This plug closes the front of an actuator's hollow rod, passes 7,562 N in push and pull to the customer's M10 x 1.25 stud, which enters 14 mm, and lets the screw inside be greased while the machine stands assembled. The rod's front face is the datum: the rod is 30 mm in outside diameter and has an M22 x 1.5 thread in which the plug's rear face must lie 16 mm deep, flat, because a soft stop 18 mm across meets it there with a rim from 13 to 17 mm in diameter. Grease comes from a standard M6 nipple with 5.5 mm of thread, reached from above, and has to arrive behind the plug; a spanner must hold the plug while the stud is tightened, and 400 a year are needed.

Turned from C45 and zinc plated, the plug has a head 30 mm across and 10 mm long and a threaded shank of 16 mm. Two flats, 26 mm apart, take the spanner.

The stud's thread starts in the head and ends inside the shank, which keeps the head short. The relief groove behind the head is then the weakest section: 19.75 mm outside, 10 mm inside, less a grease hole, or 224 mm². Full thrust gives 34 MPa there.

The stud fills the middle, so grease goes round it. The nipple's hole in the top of the head meets a 2.05 mm drilling that runs lengthwise 7.5 mm above the axis and opens at the rear face. The soft stop's rim shuts that opening while the rod rests on it, so the rod must stand off the stop for greasing, as it does anywhere in its working stroke. A short M2.5 set screw closes the drilling's front end; it runs out into the nipple's hole and has nothing to tighten against, so it is set in thread lock, which also seals it and must cure before the first greasing. A spot face 0.6 mm deep gives the nipple a flat seat on the round head.

The nipple's hole ends only 0.9 mm from the stud's thread. An ordinary 5 mm drill has a point 1.5 mm long, which would break through and let the grease out there, so the drill stops with its point 8 mm below the spot face, and a flat-ended cutter takes the hole to its full 8.5 mm and no deeper.

Nothing in the plug sets the angle at which it comes tight, so the nipple may end up pointing anywhere. So the plug is first tightened in its rod on the bench, and the rod enters the actuator's square body in whichever of the four ways brings the nipple nearest the top. That is never more than 45° from it, so a grease gun comes to it from above, if at a slant. The way is chosen before the rod's guide pads are shimmed to the body. The plug then comes out until the front head is on, and the same torque brings it back to its angle.

The model, in OpenSCAD:

```openscad
// Rod end A, the plug. Origin in the middle of its head's front face, 10 mm ahead of the rod's front face; the shank points to -z, and y is up.

$fn = 96;
eps = 0.01;

EDGE = 0.5;  // broken edges and lead-ins
NIPPLE_D = 6;
NIPPLE_THREAD = 7;
NIPPLE_SPOT = 8.4;  // its spot face
NIPPLE_SINK = 0.6;
NIPPLE_TAP = [1, 5];  // pitch, tap drill
SET_SCREW = [0.45, 2.05];  // ISO 4026: pitch, tap drill

// thrust tube and rod end; threads: diameter, pitch, length
tube_d = 30;
shank_thread = [22, 1.5, 16];  // rod end in the tube
rod_end_l = 10;
rod_flats = 26;
rod_thread = [10, 1.25, 14];  // for the customer's clevis, eye or stud
grease_r = 7.5;  // the drilling from the nipple back into the tube
grease_plug = [2.5, 3];  // the set screw that closes it at the face

grease_d = SET_SCREW[1];
grease_thread = grease_plug[1] + 2 * SET_SCREW[0];
nipple_seat = tube_d / 2 - NIPPLE_SINK;

function drill_depth(pitch, thread) = thread + 3 * pitch;

// Diameter and width of the groove that ends a male thread.
function relief(thread) = [thread[0] - 1.5 * thread[1], 2 * thread[1]];

// Half the section of a turned piece, from [diameter, distance behind the front face].
module half_section(points) {
    polygon([for (p = points) [p[0] / 2, -p[1]]]);
}

module bore(d, depth) {
    translate([0, 0, -depth])
        cylinder(d = d, h = depth + eps);
}

// Tap drill of the rod end's thread, and its depth.
core = round(10 * (rod_thread[0] - rod_thread[1] + 0.01)) / 10;
core_l = drill_depth(rod_thread[1], rod_thread[2]);

// Depth of the drilling under the nipple, which meets the grease way.
nipple_hole = max(NIPPLE_THREAD + 1.5 * NIPPLE_TAP[0], nipple_seat - grease_r + grease_d / 2);

d = rod_thread[0];
depth = rod_thread[2];
male = shank_thread[0];
pitch = shank_thread[1];
neck = relief(shank_thread)[0];
neck_l = relief(shank_thread)[1];
length = rod_end_l + shank_thread[2];

difference() {
    rotate_extrude()
        half_section([
            [0, core_l], [core, core_l], [core, depth], [d, depth], [d, 0],
            [tube_d - 2 * EDGE, 0], [tube_d, EDGE], [tube_d, rod_end_l],
            [neck, rod_end_l], [neck, rod_end_l + neck_l], [male, rod_end_l + neck_l],
            [male, length - pitch], [male - 2 * pitch, length], [0, length]
        ]);

    // spanner flats
    for (side = [-1, 1])
        translate([side * (rod_flats + tube_d) / 2, 0, -rod_end_l / 2])
            cube([tube_d, tube_d + 2 * eps, rod_end_l + 2 * eps], center = true);

    // the grease way, plugged at the face by a set screw in thread lock
    translate([0, grease_r, 0]) {
        bore(grease_d, length + eps);
        bore(grease_plug[0], grease_thread);
    }

    translate([0, tube_d / 2, -rod_end_l / 2])
        rotate([-90, 0, 0]) {
            bore(NIPPLE_SPOT, NIPPLE_SINK);
            bore(NIPPLE_D, NIPPLE_SINK + NIPPLE_THREAD);
            bore(NIPPLE_TAP[1], NIPPLE_SINK + nipple_hole);  // finished flat: a drill's point would break into the stud's thread
        }
}
```
